- Keeps four leads, each 1.2 mm thick, out of the way of a battery that slides in beneath them.
- Datum: the centre of the 10 mm hole in an aircraft's roof through which the leads come down; distances run fore and aft from there, heights down from the roof's flat underside.
- Battery: its top is 3.5 mm below the roof. It comes from aft and stops 34 mm ahead of the datum.
- Just ahead of it stands a bulkhead, 34 to 37.5 mm forward, with a notch 16.2 mm wide and 3.5 mm deep. The leads must come out beyond it.
- Fixing: two 2.2 mm thread-forming screws go up through the roof into a nylon plinth on top of it, 14 mm either side and 14.6 mm forward. Their heads are 1.8 mm high.
- The leads' slack lies ahead of the bulkhead and must not creep back.
- 200 a year.

Only 3.5 mm is free, so the roof serves as the lid and the duct is an open channel, 2.9 mm deep. That leaves 0.6 mm over the battery. A 1 mm floor gives the leads 1.9 mm of height.

The channel is 15 mm wide outside, to pass the notch, and 12 mm inside. It runs from 12 mm behind the hole to 41.5 mm ahead of it, past the bulkhead. Its aft end slopes, so an incoming battery slides under it and can't catch.

At the front mouth a rib leaves 1.1 mm under the roof. It squeezes the 1.2 mm leads by only 0.1 mm, and printing scatters by about 0.2 mm, so some ducts won't grip them. The leads therefore get a small nylon cable tie, pulled tight round all four just ahead of the mouth once the duct is screwed up. Its strap is 1 mm thick, so with the leads it is at least 3.2 mm high: too thick to pass the rib, which leaves 1.3 mm at most, and it keeps their slack forward. Whoever draws out a lead cuts the tie and fits a new one.

Two ears take the screws. They are 1 mm thick, so the heads end 2.8 mm below the roof. Printed PA12 gives channel, rib and ears in one piece, without a tool.

The model, in CadQuery:

```python
"""Lead duct. It lies open side up under the roof, which closes it.

Forward is -y. The brief's datum, the hole's centre at the roof's underside, lies at (0, -63.5, 127.5).
"""

import cadquery as cq


def both(x, *ys):
    """Places left and right of the centre line."""
    return [(sx * x, y) for y in ys for sx in (-1, 1)]


HULL_TOP = 128.5
ROOF_T = 1
ROOF_Z = HULL_TOP - ROOF_T
BATTERY_Y = -97.5
BULKHEAD_T = 3.5
BULKHEAD_BOSS_L = 2
PLUG_L = BULKHEAD_T + BULKHEAD_BOSS_L
POWER_Y = BATTERY_Y - PLUG_L
DOME_Y = -41.5
GROMMET_Y = DOME_Y - 22
DUCT_W, DUCT_H, DUCT_WALL, DUCT_FLOOR = 15, 2.9, 1.5, 1
DUCT_FRONT, DUCT_END, DUCT_RAMP_L = POWER_Y - 2, GROMMET_Y + 12, 4
DUCT_NIP, DUCT_NIP_L = 1.1, 3  # a rib at its mouth nips the leads against the roof, and stops the cable tie round them
DUCT_SCREWS, DUCT_EAR_D = both(14, DOME_Y - 36.6), 7  # through the roof into the plinth

low, inner = ROOF_Z - DUCT_H, DUCT_W - 2 * DUCT_WALL
floor = low + DUCT_FLOOR

ears = (
    cq.Workplane("XY", origin=(0, DUCT_SCREWS[0][1], ROOF_Z))
    .slot2D(2 * DUCT_SCREWS[1][0] + DUCT_EAR_D, DUCT_EAR_D)
    .extrude(-DUCT_FLOOR)
)

# its aft end is a ramp
body = (
    cq.Workplane("YZ")
    .polyline([
        (DUCT_FRONT, low),
        (DUCT_END - DUCT_RAMP_L, low),
        (DUCT_END, ROOF_Z - DUCT_FLOOR),
        (DUCT_END, ROOF_Z),
        (DUCT_FRONT, ROOF_Z),
    ])
    .close()
    .extrude(DUCT_W / 2, both=True)
)

# the channel, and the rib at its mouth
end, nip = DUCT_END - DUCT_RAMP_L - DUCT_WALL, DUCT_FRONT + DUCT_NIP_L
channel = (
    cq.Workplane("YZ")
    .polyline([
        (DUCT_FRONT, floor),
        (DUCT_FRONT + 1, ROOF_Z - DUCT_NIP),
        (nip - 1, ROOF_Z - DUCT_NIP),
        (nip, floor),
        (end, floor),
        (end, ROOF_Z),
        (DUCT_FRONT, ROOF_Z),
    ])
    .close()
    .extrude(inner / 2, both=True)
)

result = ears.union(body).cut(channel)
```
